With the lid open, two fingers turn the rotor of a bench centrifuge by hand through this knob, against a brake torque of 80 N mm, and the user must see which way the rotor faces. Taking heights from the knob's foot, it is built round a brass bush 10 mm in diameter that fills 2 to 14 mm and is fixed to a 4 mm shaft end by a radial M3 set screw at 7 mm; a 6 mm shoulder of the shaft reaches 1 mm up into the foot. The roof lies 1 mm below with a 10.5 mm hole round the shaft, the shut lid's underside is 19.5 mm up, and the knob spins at 2,500 rpm under it; 3,000 a year.

I want as much grip as the lid allows, so the knob is 17.5 mm tall and leaves about 2 mm under it. At 14.5 mm diameter, 80 N mm needs 80 / 7.25 = 11 N of friction at the fingers, shared between two. Ten shallow flutes help a gloved hand and still leave at least 1.4 mm of plastic over the bush.

The foot widens to a 16.5 mm skirt, which covers the 10.5 mm hole in the roof and throws drips clear of it. A pocket in the foot, just over 8 mm wide, clears the shaft's shoulder. A groove from the centre to the edge of the top face is the pointer.

ABS is moulded straight over the brass, so nothing has to be pressed or glued. One slide forms the 3.3 mm hole through which the set screw is reached.

CAD program (CadQuery, mm):

```python
"""Knob."""

import cadquery as cq

KNOB_H = 17.5
KNOB_D = 14.5
KNOB_SKIRT = 16.5
KNOB_FLUTES = 10
INSERT_D, INSERT_Z, INSERT_H, KNOB_SCREW_Z, KNOB_HOLE = 10, 2, 12, 7, 3.3  # from the knob's foot


def make_insert():  # knurled
    return (
        cq.Workplane("XY", origin=(0, 0, INSERT_Z))
        .circle(INSERT_D / 2)
        .extrude(INSERT_H)
        .faces(">Z")
        .edges()
        .chamfer(0.5)
    )


r, skirt = KNOB_D / 2, 3
knob = (
    cq.Workplane("XZ")
    .polyline([
        (0, 0),
        (KNOB_SKIRT / 2, 0),
        (KNOB_SKIRT / 2 - 0.1, skirt),
        (r, skirt + 0.7),
        (r - 0.6, KNOB_H),
        (0, KNOB_H),
    ])
    .close()
    .revolve(360, (0, 0), (0, 1))
    .faces(">Z")
    .edges()
    .fillet(0.7)
)

flute = cq.Solid.makeCone(2.4, 3, KNOB_H - skirt)
flutes = (
    cq.Workplane("XY", origin=(0, 0, skirt + 1))
    .polarArray(r + 2, 0, 360, KNOB_FLUTES)
    .eachpoint(lambda loc: flute.moved(loc), True)
)
pointer = cq.Workplane("XY").box(r, 0.8, 0.6, centered=(False, True, True)).translate((-r, 0, KNOB_H))
mouth = cq.Workplane(obj=cq.Solid.makeCone(INSERT_D / 2 - 0.8, INSERT_D / 2 - 1, INSERT_Z))
screw_hole = cq.Workplane("XZ", origin=(0, 0, KNOB_SCREW_Z)).circle(KNOB_HOLE / 2).extrude(KNOB_D)

result = (
    knob.cut(flutes)
    .cut(pointer)
    .cut(make_insert())  # moulded in
    .cut(mouth)
    .cut(screw_hole)
)
```
